A small centrifugal blower sits on the lid of a fog chamber and blows down into it. The lid is only 2 mm stainless sheet, so the blower needs something firmer to be fixed to.

Datum: the centre of the air opening, on the lid's top face.
- Opening in the lid: 44 × 28 mm.
- Blower flange: 76 × 60 mm, 3 mm thick, for four M4 × 10 screws on 64 × 48 mm. A gasket 1.6 mm thick when fitted lies under it.
- Nearest obstacles: screw heads 48 mm to the front, and a 60 mm pipe whose wall is 75 mm behind.

The air is at 4 mbar and carries peroxide fog. No fog may escape past the screws. The blower weighs about 250 g. We need 100 a year.

Two millimetres of lid would give an M4 screw fewer than three turns of thread, and a through hole would let fog out. A thicker frame on top of the lid solves both.

It is 6 mm stainless 316, laser cut to 80 × 64 mm, which leaves 2 mm round the blower's flange for the weld. The middle is open, 44 × 28 mm, to match the lid, so there is hardly a step in the air's way.

The four threads go right through the frame, but the lid closes them from below once the frame is welded on with two unbroken seams, one round its outside and one round the air opening. The outer seam alone won't do: fog would creep from the opening between frame and lid to the threads, and out past the screws. An M4 × 10 screw passes 3 mm of flange and 1.6 mm of gasket, which leaves 5.4 mm in the thread: more than seven turns, and still 0.6 mm short of the lid. The flat top gives the gasket an even seat. It is passivated after welding.

The part in CadQuery (millimetres):

```python
"""Blower pad. Welded on the lid round its outside and round its opening, which closes its threads from below."""

import cadquery as cq

BLOWER_HOLES = (64, 48)
BLOWER_PAD_T = 6

BLOWER_MOUTH = (44, 28)
hole = 4
t = BLOWER_PAD_T

mouth = cq.Workplane("XY").rect(*BLOWER_MOUTH).extrude(t).edges("|Z").fillet(3)

frame = (
    cq.Workplane("XY")
    .rect(BLOWER_HOLES[0] + 16, BLOWER_HOLES[1] + 16)
    .extrude(t)
    .edges("|Z")
    .fillet(7)
    .cut(mouth)
    .faces(">Z")
    .workplane(origin=(0, 0, t))
    .rarray(*BLOWER_HOLES, 2, 2)
    .hole(hole)
)

result = frame
```
